Inside a robot's wire feeder, a wall must part the clean wire room from the motor room and carry the 3 kg wire drive, which shakes with up to 60 N. Measure from the middle of the case's length, the floor, and the back of the drive's plate. The plate takes four M4 screws on 150 × 84 mm, centred 92 mm up. Its motor, 70 mm thick, passes the wall 58 mm up, and a live stud of 14 mm passes 53 mm to the front and 56 mm up. A gas hose and a thin lead cross 41 mm to the front, 20 mm up. Two M6 threads in the shelf under the 2 mm floor lie 36 mm into the motor room, ±71 mm along. Under the roof, 162.5 mm up, two hinges need M4 threads 17 mm into the motor room, at ±64 and ±82 mm. The case is 214 mm long inside; 400 a year.

The wall has to join floor, roof and drive, and a channel of 2 mm DC01 does all three with two bends. Both flanges point into the motor room, so the wire room stays smooth and open.

The lower flange is 45 mm wide and reaches over the shelf's threads with two 6.6 mm holes. The upper one is 28 mm wide and takes the hinges' screws. Sheet of 2 mm would give M4 fewer than three threads, so the eight M4 places are 5.4 mm holes for self-clinching nuts, reamed after laser cutting.

The motor's hole is 72 mm. The live stud has one of 22 mm, which keeps it 4 mm from the steel all round. Hose and lead share a 20 mm hole with a grommet, as a bare edge would chafe them.

At 206 mm the wall is 4 mm short of the case at each end. It goes in easily, but some dust can pass there.

The part in build123d (millimetres):

```python
"""Feeder bulkhead. Parts the wire's room from the motor's.

The brief's datum lies at (18, 151, 108); x runs into the motor's room, y to the rear and z up.
"""

import math
from collections import namedtuple
from build123d import *

ELBOW_RISE = 200  # height of the wire above the origin
LEAD_IN = 0.5  # chamfer at the mouth of a seat
DRILL_POINT = 140
CLEARANCE = {3: 3.4, 4: 4.5, 5: 5.5, 6: 6.6, 8: 9, 10: 11, 12: 13.5, 16: 18}
COUNTERBORE = {3: 6.5, 4: 8, 5: 10, 6: 11, 8: 15, 10: 18, 12: 20, 16: 28}
CUT = Mode.SUBTRACT


def left(x, y=0, z=0):
    """A face that looks along +x; a spot on it is (y, z)."""
    return Plane((x, y, z), x_dir=(0, 1, 0), z_dir=(1, 0, 0))


def right(x, y=0, z=0):
    """A face that looks along -x; a spot on it is (-y, z)."""
    return Plane((x, y, z), x_dir=(0, -1, 0), z_dir=(-1, 0, 0))


def front(y, x=0, z=0):
    """A face that looks along -y; a spot on it is (x, z)."""
    return Plane((x, y, z), x_dir=(1, 0, 0), z_dir=(0, -1, 0))


def top(z, x=0, y=0):
    """A face that looks up; a spot on it is (x, y)."""
    return Plane((x, y, z), x_dir=(1, 0, 0), z_dir=(0, 0, 1))


def grid(u, v):
    """The four corners of a rectangle about the origin."""
    return [(-u / 2, -v / 2), (u / 2, -v / 2), (u / 2, v / 2), (-u / 2, v / 2)]


def flipped(spots):
    """The same spots or corners, seen from the opposite side."""
    return [(-u, *rest) for u, *rest in spots]


def outline(corners, plane=Plane.XY, inset=0.0):
    """A sketch through corners (u, v) or (u, v, radius) on a plane, drawn in by inset."""
    points = [Vector(c[0], c[1]) for c in corners]
    turning = math.copysign(1, sum(a.cross(b).Z for a, b in zip(points, points[1:] + points[:1])))
    bends = []
    for k, here in enumerate(points):
        into, out = (here - points[k - 1]).normalized(), (points[(k + 1) % len(points)] - here).normalized()
        half = math.atan2(into.cross(out).Z, into.dot(out)) / 2
        inward = Vector(-into.Y - out.Y, into.X + out.X).normalized()
        here = here + inward * (turning * inset / math.cos(half))
        r = corners[k][2] if len(corners[k]) > 2 else 0
        r = r and max(r - inset * turning * math.copysign(1, half), min(r, 3))
        reach = r * abs(math.tan(half))
        bends.append((here - into * reach, here + inward * math.copysign(r / math.cos(half) - r, half), here + out * reach))
    edges = []
    for (start, middle, end), following in zip(bends, bends[1:] + bends[:1]):
        if (end - start).length > 1e-6:
            edges.append(Edge.make_three_point_arc(start, middle, end))
        if (following[0] - end).length > 1e-6:
            edges.append(Edge.make_line(end, following[0]))
    face = Face(Wire(edges))
    return plane * (face if face.normal_at().Z > 0 else -face)


def lathed(profile, plane=Plane.XY):
    """A profile of (diameter, z) or (diameter, z, radius), revolved about the plane's normal."""
    with BuildPart() as turned:
        revolve(outline([(p[0] / 2, *p[1:]) for p in profile], Plane.XZ), Axis.Z)
    return turned.part.moved(Location(plane))


Holes = namedtuple("Holes", "plane spots d depth thread length pitch sunk_d sunk reamed through", defaults=(0, 0, 0, 0, 0, False, False))
Seat = namedtuple("Seat", "plane d depth fit", defaults=(False,))
Notch = namedtuple("Notch", "plane length depth width")  # milled from a plane's origin along its x, with round ends


def passing(plane, spots, size, depth, sunk=0):
    """Clearance holes through a wall, counterbored by sunk."""
    return Holes(plane, spots, CLEARANCE[size], depth, sunk_d=COUNTERBORE[size] * bool(sunk), sunk=sunk, through=True)


def drilled(plane, spots, d, depth, through=True, reamed=False):
    return Holes(plane, spots, d, depth, reamed=reamed, through=through)


def places(holes):
    return [Location(holes.plane) * Pos(u, v) for u, v in holes.spots]


def machined(*features):
    """What the drills, taps, slot mills and boring tools take out."""
    solids = []
    for f in features:
        if isinstance(f, Seat):
            mouth = [(f.d + 2 * LEAD_IN, 0), (f.d, -LEAD_IN)] if f.fit else [(f.d, 0)]
            solids.append(lathed([(0, 0), *mouth, (f.d, -f.depth), (0, -f.depth)], f.plane))
            continue
        if isinstance(f, Notch):
            with BuildSketch(f.plane) as slot:
                SlotCenterPoint((f.length / 2, 0), (0, 0), f.width)
            solids.append(Solid.extrude(slot.sketch.face(), f.plane.z_dir * -f.depth))
            continue
        steps = [(f.thread, 0), (f.thread, -f.length)] if f.thread else [(f.sunk_d, 0), (f.sunk_d, -f.sunk), (f.d, -f.sunk)] if f.sunk else [(f.d, 0)]
        if f.thread and not f.through:
            steps.append((f.d, -f.length))
        if not (f.thread and f.through):
            steps.append((f.d, -f.depth))
        point = 0 if f.through else f.d / 2 / math.tan(math.radians(DRILL_POINT / 2))
        bit = lathed([(0, 0), *steps, (0, -f.depth - point)])
        solids += [bit.moved(place) for place in places(f)]
    return solids


def strip(path, thickness, radius, plane):
    """The section of a bent sheet: path runs along one face, and the metal lies to its left."""
    points = [Vector(*p) for p in path]
    ways = [(b - a).normalized() for a, b in zip(points, points[1:])]
    near, far = [], []
    for here, into, out in zip(points, ways[:1] + ways, ways + ways[-1:]):
        turn = math.atan2(into.cross(out).Z, into.dot(out))
        across = here + Vector(-into.Y - out.Y, into.X + out.X).normalized() * (thickness / math.cos(turn / 2))
        bent = abs(turn) > 1e-6
        near.append((here.X, here.Y, bent * (radius + thickness * (turn > 0))))
        far.append((across.X, across.Y, bent * (radius + thickness * (turn < 0))))
    return outline(near + far[::-1], plane)


CLINCH_HOLE = 5.4
SHEET = 1.5
FEEDER_X = (-52, 118)
FEEDER_Y = (42, 260)
FEEDER_Z = (106, 272)
HINGE_X, HINGE_Y = 20, (78, 224)
FRAME = 2
SHELF_SPOTS = [(x, y) for x in (-6, 54) for y in (80, 222)]
BULKHEAD_X = 18
WIRE_Z = ELBOW_RISE
HOOD_SPOTS = [(72, 116), (236, 116)]
DOOR_MIDDLE = sum(FEEDER_Y) / 2
GROMMET_HOLE = 20
BULKHEAD_BACK, HOSE_WAY = left(BULKHEAD_X + FRAME), (110, 128)
DRIVE_SPOTS = [(y + DOOR_MIDDLE, z + WIRE_Z) for y, z in grid(150, 84)]
DRIVE_MOTOR_AT, DRIVE_MOTOR_D, POWER_STUD = (DOOR_MIDDLE, WIRE_Z - 34), 70, (98, 164)
HINGE_SPOTS = [(15, -9), (15, 9)]
HOOD_HOLES, DRIVE_HOLES = passing(left(FEEDER_X[1]), HOOD_SPOTS, 4, SHEET), passing(right(BULKHEAD_X - 6), flipped(DRIVE_SPOTS), 4, 6)
HINGE_HOLES, DOOR_HOLES = (passing(top(FEEDER_Z[1]), [(HINGE_X + way * u, y + v) for y in HINGE_Y for u, v in HINGE_SPOTS], 4, SHEET) for way in (1, -1))
HOOD_NUTS, HINGE_NUTS, DRIVE_NUTS = (drilled(h.plane.offset(-h.depth), h.spots, CLINCH_HOLE, FRAME, reamed=True) for h in (HOOD_HOLES, HINGE_HOLES, DRIVE_HOLES))

y0, y1, z0, z1 = FEEDER_Y[0] + 6, FEEDER_Y[1] - 6, FEEDER_Z[0] + FRAME, FEEDER_Z[1] - SHEET
with BuildPart() as bulkhead:
    extrude(strip([(46, z1), (BULKHEAD_X, z1), (BULKHEAD_X, z0), (63, z0)], FRAME, FRAME, front(y1)), y1 - y0)
    add(machined(passing(top(z0 + FRAME), SHELF_SPOTS[2:], 6, FRAME), HINGE_NUTS, DRIVE_NUTS), mode=CUT)
    for spot, d in ((DRIVE_MOTOR_AT, DRIVE_MOTOR_D + 2), (POWER_STUD, 22), (HOSE_WAY, GROMMET_HOLE)):
        add(machined(drilled(BULKHEAD_BACK, [spot], d, FRAME)), mode=CUT)

result = bulkhead.part
```
